- Carries a drone's motor inside its pod; eight per aircraft, 160 a year.
- Datum: motor axis and the seat's lower face.
- Motor above: base 48 mm across, four M4 threads 7.5 mm deep on a 36 mm circle, at 0°, 90°, 180° and 270°.
- Pod below: four metal sleeves on a 72 mm circle, at 45° to those. M4 screws come up through them and must find their thread in the seat.
- The pod's ribs form a round recess of 41.8 mm radius that centres the seat.
- Loads: 95 N upward, 3.0 N m about the axis.
- Cooling air comes in from the arm, over the motor; part of it leaves down past the seat, by slots in the pod's floor, and must not be blocked.

The seat joins two bolt circles while leaving the air a way through, so it is a cross and not a disc. I laser-cut it from 5 mm 6061-T6 plate, then drill the motor's holes and tap the pod's.

A 47 mm hub, just inside the motor's base, has four 4.5 mm holes. Four arms, 11 mm wide, reach the sleeves and end on a radius of 41.5 mm, which leaves 0.3 mm to the pod's ribs. The hub has a 20 mm bore.

The 5 mm thickness is there for the M4 threads, about seven turns. Strength is no issue: 24 N on each arm, 12.5 mm from the hub, gives 300 N mm on a section modulus of 46 mm³, or 6.5 MPa. Fillets of 5 mm join arms and hub.

The part in FreeCAD (millimetres):

```python
"""Motor seat."""

import math
import FreeCAD as App
import Part
from FreeCAD import Vector

CLEAR = {2.5: 2.9, 3: 3.4, 4: 4.5, 5: 5.5, 6: 6.6}
SEAT_T = 5
SEAT_R = 41.5
SEAT_ARM_W = 11
SEAT_HUB_D = 47
SEAT_BORE = 20
SEAT_PCD = 72
MOTOR_PCD = 36


def circle_of(diameter, count, start=0):
    """Points evenly spaced on a circle."""
    return [Vector(diameter / 2 * math.cos(a), diameter / 2 * math.sin(a), 0) for a in (math.radians(start + 360 * k / count) for k in range(count))]


COLUMNS = circle_of(SEAT_PCD, 4, 45)
MOTOR_SCREWS = circle_of(MOTOR_PCD, 4)

origin = Vector(0, 0, 0)
z_axis = Vector(0, 0, 1)

# The hub's seam is turned into an arm, so that it leaves no edge on the rim
hub = Part.makeCylinder(SEAT_HUB_D / 2, SEAT_T).rotated(origin, z_axis, 45)
arm = Part.makeBox(2 * SEAT_R + 2, SEAT_ARM_W, SEAT_T, Vector(-SEAT_R - 1, -SEAT_ARM_W / 2, 0))
arms = [arm.rotated(origin, z_axis, angle) for angle in (45, 135)]
cross = hub.multiFuse(arms).common(Part.makeCylinder(SEAT_R, SEAT_T)).removeSplitter()

# Upright edges where the arms meet the hub
corners = [
    e for e in cross.Edges
    if e.BoundBox.ZLength > SEAT_T / 2
    and math.hypot(e.CenterOfMass.x, e.CenterOfMass.y) < SEAT_R - 1
]
seat = cross.makeFillet(SEAT_T, corners)

holes = [Part.makeCylinder(SEAT_BORE / 2, SEAT_T + 2, Vector(0, 0, -1))]
for p in MOTOR_SCREWS:
    holes.append(Part.makeCylinder(CLEAR[4] / 2, SEAT_T + 2, p - z_axis))
for p in COLUMNS:
    holes.append(Part.makeCylinder(4 / 2, SEAT_T + 2, p - z_axis))

result = seat.cut(holes)
Part.show(result)
```
